This wall closes the rear of a tracked demolition machine's welded hull and carries the beam on which two support legs hang. Heights are z; depth is measured inward from the wall's outermost face.

- Hull: 400 mm wide outside; side plates 6 mm thick butt on the wall's inner face. Top edge at z 460, floor level at z 150. The belly plate begins 74 mm in.
- Beam neck: hollow section 180 wide x 120 high, corners R12, centred at z 360, passes through and is welded.
- Inside ribs, 8 mm thick, lie directly above and below the neck.
- Tracks on both sides: round ends of 168 mm radius about an axle 180 mm in, at z 230. Ground is at z 62 when driving. The tracks must meet a 170 mm step before the hull does.
- Load: 12.8 kN up at 133 mm behind the wall, or 7 kN m of twist from one leg.
- 150 a year.

The wall has to hold the neck and keep out of the way of a step. A straight wall would stand 12 mm or more behind the tracks all the way down to z 150, and would hit anything higher than 88 mm first. I fold it at z 285, so that its foot comes in by 70 mm. At the top of a 170 mm step (z 232) the wall is then 27 mm in and the track 12 mm, so the track leads.

One piece of 6 mm S355, laser cut and folded once by 27 degrees over a 14 mm inner radius, does this without a seam. The neck's opening has to be cut after folding: its lower edge is only 14 mm from the fold line, while the die for this plate is open for about 25 mm or more to each side, so an edge cut beforehand would hang free there and be pulled out of shape. It is as thick as the side plates that it is welded to. The full 400 mm width covers their edges, which gives a plain outside weld.

The neck's opening is 1.2 mm larger all round than the tube's nominal size, 182.4 x 122.4 mm, with its corners kept at R12. A hollow section may be 1% over size, 1.8 mm in width and 1.2 mm in height, and wouldn't go through an opening only 0.2 mm larger all round. Here the largest tube, 181.8 x 121.2 mm, still has 0.3 mm to each side. The smallest, 178.2 x 118.8 mm, leaves up to 2.1 mm, so the beam's welding jig has to centre the tube, and the weld's leg is made larger by the gap. The same tube also passes between the ribs and into the beam's inner plate. I ask the ribs' designer to set them 122.4 mm apart instead of 120, and the beam's designer to give that plate the same opening. The neck's 1.7 kN m of bending goes on into the ribs, so the wall needs no thicker plate.

The model, in CadQuery:

```python
"""Tub rear."""

import math
import cadquery as cq

NECK_GAP = 1.2  # all round the neck, whose hollow section may be 1% over size
TUB_X, TUB_T = 200, 6
TUB_FLOOR = 150
TUB_RAKE, TUB_KNEE = 70, 285  # the ends rise from the floor over this length to this height, so that the tracks meet a stair first
FENDER_Z = 460
NECK_W = 180
NECK_H = 120
NECK_R = 12
NECK_Z = 360
FLANGE_BEND = 14


def make_tub_end(top):
    """Its outer face lies at y = 0 and looks toward -y."""
    turn = math.atan2(TUB_RAKE, TUB_KNEE - TUB_FLOOR)
    inner_knee = TUB_KNEE + TUB_T * math.tan(turn / 2)
    sheet = (
        cq.Workplane("YZ")
        .polyline([
            (0, top),
            (0, TUB_KNEE),
            (TUB_RAKE, TUB_FLOOR),
            (TUB_RAKE + TUB_T * math.cos(turn), TUB_FLOOR + TUB_T * math.sin(turn)),
            (TUB_T, inner_knee),
            (TUB_T, top),
        ])
        .close()
        .extrude(TUB_X, both=True)
        .edges(cq.selectors.NearestToPointSelector((0, 0, TUB_KNEE)))
        .fillet(FLANGE_BEND + TUB_T)
        .edges(cq.selectors.NearestToPointSelector((0, TUB_T, inner_knee)))
        .fillet(FLANGE_BEND)
    )
    neck = (
        cq.Workplane("XZ", origin=(0, TUB_T, NECK_Z))
        .rect(NECK_W + 2 * NECK_GAP, NECK_H + 2 * NECK_GAP)
        .extrude(TUB_T)
        .edges("|Y")
        .fillet(NECK_R)
    )
    return sheet.cut(neck)


result = make_tub_end(FENDER_Z)
```
